The shaft of an upright 3,000 rpm traction motor carries, measured up from the lower bearing's underside: a helical pinion (15 mm bore) from -51 to -27 mm, a 20 mm seal lip near -9, a 25 x 15 mm ball bearing from 0, a rotor (30 mm bore) from 120 to 210, a second such bearing from 238, a brake hub (20 mm bore) from 262 to 282 and an encoder ring (20 mm bore) from 314 to 326. The brake's 16 N m is the highest torque and loads the pinion with 0.95 kN; the upper bearing must hold the shaft endwise while the lower one floats. The gearbox floor is at -59 mm and the encoder's cap at 329 mm; 60 shafts are needed a year.

Every neighbour slides on from one end or the other, so the diameters rise toward the middle: 15, 20, 25 and 32 mm from below, then 30, 25 and 20 mm to the top. The 32 mm length gives a shoulder to the lower bearing and to the rotor, and the end of the 30 mm seat stops the upper bearing. A circlip groove above that bearing holds the shaft endwise; another below holds the pinion.

The pinion overhangs. At the step from 20 to 25 mm its 0.95 kN acts 38 mm away, which gives 46 MPa in bending. Torsion in the 15 mm end is 24 MPa. 42CrMo4 leaves room for the notches of steps, grooves and keyseats.

Keyseats 5 and 6 mm wide drive the pinion and the brake hub. The rotor is shrunk on, with 0.04 mm of interference. The shaft is 382 mm long, so it is turned against the centre.

The part in build123d (millimetres):

```python
"""Motor shaft, upright; the lower bearing's underside, the brief's zero, is at z = 305."""

import math
from build123d import *

PRESS = 0.02  # the seats of pinion, brake hub and encoder ring are this much under their bores
SHRINK_FIT = 0.08  # the motor's stator and rotor are fitted with heat
BEARING_FIT = 0.012  # k5: a ball bearing's seat is this much over its bore
SHAFT_CLIP = {15: (14.3, 1, 3.6), 16: (15.2, 1, 3.7), 20: (19, 1.2, 4), 25: (23.9, 1.2, 4.4), 35: (33, 1.5, 5.6)}  # DIN 471: groove, thickness, lug
KEY = {5: (5, 3, 2.3), 6: (6, 3.5, 2.8), 8: (7, 4, 3.3)}  # DIN 6885: height, depth in shaft, depth in hub
BEARING = {"6204": (20, 47, 14), "6205": (25, 52, 15)}  # bore, outside, width
HELICAL_Z = 254
HELICAL_W = 24
STACK_Z = (425, 515)
MOTOR_BEARING_Z = (305, 543)
BRAKE_Z = 567
X = Vector(1, 0, 0)


def outline(points):
    """A face through corners (x, y) or (x, y, radius)."""
    corners = []
    for a, b, c in zip(points[-1:] + points, points, points[1:] + points[:1]):
        p, r = Vector(b[:2]), b[2] if len(b) > 2 else 0
        u, v = (Vector(a[:2]) - p).normalized(), (Vector(c[:2]) - p).normalized()
        half = math.radians(u.get_angle(v)) / 2
        corners.append((p + u * r / math.tan(half), p + (u + v).normalized() * (r / math.sin(half) - r), p + v * r / math.tan(half)) if r else (p,))
    with BuildSketch() as face:
        with BuildLine():
            for this, following in zip(corners, corners[1:] + corners[:1]):
                if len(this) == 3:
                    ThreePointArc(*this)
                if (following[0] - this[-1]).length > 1e-6:
                    Line(this[-1], following[0])
        make_face()
    return face.sketch


def broken(profile):
    """A turned profile (diameter, z) or (diameter, z, chamfer) as corners (radius, z)."""
    at, out = [Vector(p[0] / 2, p[1]) for p in profile], []
    for p, a, b, c in zip(profile, at[-1:] + at, at, at[1:] + at[:1]):
        out += [b + (q - b).normalized() * p[2] for q in (a, c)] if len(p) > 2 else [b]
    return [(p.X, p.Y) for p in out]


def section(profile):
    """The half section that is revolved about z."""
    with BuildSketch(Plane.XZ) as half:
        add(outline(broken(profile)))
    return half.sketch


def clip_groove(d, z, way=1, seat=None):
    """Corners of a DIN 471 groove whose flank next to the held piece is at z, in a profile that runs upward."""
    groove, t, _ = SHAFT_CLIP[d]
    low, high = sorted((z, z + way * (t + 0.1)))
    return [(seat or d, low), (groove, low), (groove, high), (seat or d, high)]


def keyseat(w, d, z, length):
    """A shaft's keyseat, toward +x."""
    with BuildSketch(Plane.YZ.offset(d / 2 - KEY[w][1])) as slot:
        with Locations((0, z)):
            SlotOverall(length, w, rotation=90)
    extrude(slot.sketch, d, dir=X, mode=Mode.SUBTRACT)


MOTOR_SEAT = BEARING["6205"]
MOTOR_CLIP_Z = MOTOR_BEARING_Z[1] + MOTOR_SEAT[2]
ROTOR_SEAT = 30 + SHRINK_FIT / 2
PINION_KEY, BRAKE_KEY, SHAFT_TOP = (HELICAL_Z + HELICAL_W / 2, 20), (BRAKE_Z + 11, 14), 632
MOTOR_SHAFT = [(0, HELICAL_Z - 4), (15 - PRESS, HELICAL_Z - 4, 0.6), *clip_groove(15, HELICAL_Z, -1, 15 - PRESS), (15 - PRESS, HELICAL_Z + HELICAL_W), (20, HELICAL_Z + HELICAL_W, 1), (20, MOTOR_BEARING_Z[0] - 1),
               (25 + BEARING_FIT, MOTOR_BEARING_Z[0] - 1, 0.6), (25 + BEARING_FIT, MOTOR_BEARING_Z[0] + MOTOR_SEAT[2]), (32, MOTOR_BEARING_Z[0] + MOTOR_SEAT[2], 0.5), (32, STACK_Z[0]), (ROTOR_SEAT, STACK_Z[0]), (ROTOR_SEAT, MOTOR_BEARING_Z[1], 0.6),
               (25 + BEARING_FIT, MOTOR_BEARING_Z[1]), *clip_groove(25, MOTOR_CLIP_Z, 1, 25 + BEARING_FIT), (25 + BEARING_FIT, MOTOR_CLIP_Z + 4, 0.6), (20 - PRESS, MOTOR_CLIP_Z + 4), (20 - PRESS, SHAFT_TOP, 1), (0, SHAFT_TOP)]

with BuildPart() as part:
    revolve(section(MOTOR_SHAFT), Axis.Z)
    keyseat(5, 15, *PINION_KEY)
    keyseat(6, 20, *BRAKE_KEY)

result = part.part
```
